The feedback parts and wiring at the back of a servo motor need a dust-tight metal cover that also anchors two cables, 7.2 and 6 mm thick, leaving upward through M16 x 1.5 glands with an 8 mm thread and 21 mm across corners. Measured from the open edge, which lies on a 57 mm square plate, the contents fill a round space 48 mm across and 44 mm deep, but from 29 mm on all except the two cables keep to 20 mm or less above its axis, which leaves room for the glands' threads; the plate's rim enters by 4.5 mm, is 49.94 mm across and has a 1.5 mm O-ring in a 47.5 mm groove from 1.2 to 3.2 mm; four M4 threads, 6.5 mm deep, lie on a 47.14 mm square. The cover may be 65 mm long, must come off for service without damage to its seal, and is made 1,000 times a year.

A cast cover would need a die that 1,000 a year can hardly repay, so the cover is milled from 6061-T6 square bar. Only the seal's seat is turned, because the O-ring needs a round, smooth wall.

The pocket is 49.4 mm across and 46 mm deep in a 57 mm square. That leaves 3.8 mm at the flats, and much more toward the corners for the long M4 x 50 screws and the gland threads. The glands are 24 mm apart, so 3 mm stays between their corners, and 37 mm from the open edge, where their seats stay on the flat. Their ports are 17 mm deep, so that the outer side also breaks into the pocket.

The seat is 50 mm across and squeezes the ring from 1.5 to 1.25 mm. A 15° lead-in, 1.4 mm long, guides it and ends before the ring's final place. A shallow notch in each flank takes a screwdriver to start the cover off.

The model, in build123d:

```python
"""Encoder cover. Its open edge lies at z = 0, z runs into its depth, and y points up, toward the glands.

plate_y, cover_y and gland_y are measured along z from the motor's front mounting face.
"""

from math import radians, tan
from build123d import *

frame = 57
corner_r = 4
edge_break = 0.7
lead_in = 0.3
flange_t = 7
housing_l = 87
plate_t = 6.5
cover_l = 49.5
plate_y = flange_t + housing_l
cover_y = plate_y + plate_t
bolt_square = 47.14
screw_hole_d = 4.5
counterbore_d = 7.6
cover_counterbore_h = 5
rim_d = 50
pocket_d = 49.4
pocket_l = 46
seal_bore_l = 6
seal_lead_in = (1.4, 15)  # length and angle to ISO 3601-2
pry_notch = (20, 1.8, 1)  # diameter, reach and depth, in each flank
gland_d = 16  # M16 x 1.5
gland_x = 12
gland_y = 137.5
gland_hole_l = 17
on_base = (Align.CENTER, Align.CENTER, Align.MIN)


def corners_of(w, h):
    return [(sx * w / 2, sy * h / 2) for sx, sy in ((1, 1), (-1, 1), (-1, -1), (1, -1))]


def chamfered(corners):
    """(diameter, z) points of a turned outline; a third number breaks that corner at 45 degrees."""
    points = []
    for k, (d, z, *size) in enumerate(corners):
        if not size:
            points.append((d, z))
            continue
        for other in (corners[k - 1], corners[(k + 1) % len(corners)]):
            way = Vector((other[0] - d) / 2, other[1] - z).normalized() * size[0]
            points.append((d + 2 * way.X, z + way.Y))
    return points


def half_section(corners):
    with BuildSketch(Plane.XZ) as section:
        Polygon(*[(d / 2, z) for d, z in chamfered(corners)], align=None)
    return section.sketch


def frame_square(z=0):
    with BuildSketch(Plane.XY.offset(z)) as square:
        RectangleRounded(frame, frame, corner_r)
    return square.sketch


mount_holes = corners_of(bolt_square, bolt_square)
gland_holes = [(x, gland_y - cover_y) for x in (gland_x, -gland_x)]
seal_bore = [(rim_d + 2 * seal_lead_in[0] * tan(radians(seal_lead_in[1])), 0), (rim_d, seal_lead_in[0]), (rim_d, seal_bore_l), (pocket_d, seal_bore_l)]
pry_notches = [(side * (frame / 2 + pry_notch[0] / 2 - pry_notch[1]), 0) for side in (1, -1)]

with BuildPart() as cover:
    extrude(frame_square(), amount=cover_l)
    chamfer(cover.edges().group_by(Axis.Z)[0] + cover.edges().group_by(Axis.Z)[-1], edge_break)
    revolve(half_section([(0, 0), *seal_bore, (pocket_d, pocket_l), (0, pocket_l)]), Axis.Z, mode=Mode.SUBTRACT)
    with Locations(*pry_notches):
        Cylinder(pry_notch[0] / 2, pry_notch[2], align=on_base, mode=Mode.SUBTRACT)
    with Locations(Plane.XY.offset(cover_l)), Locations(*mount_holes):
        CounterBoreHole(screw_hole_d / 2, counterbore_d / 2, cover_counterbore_h, cover_l)
    with Locations(*[Location((x, frame / 2, z), (-90, 0, 0)) for x, z in gland_holes]):
        CounterSinkHole(gland_d / 2, gland_d / 2 + lead_in, gland_hole_l, 90)

result = cover.part
```
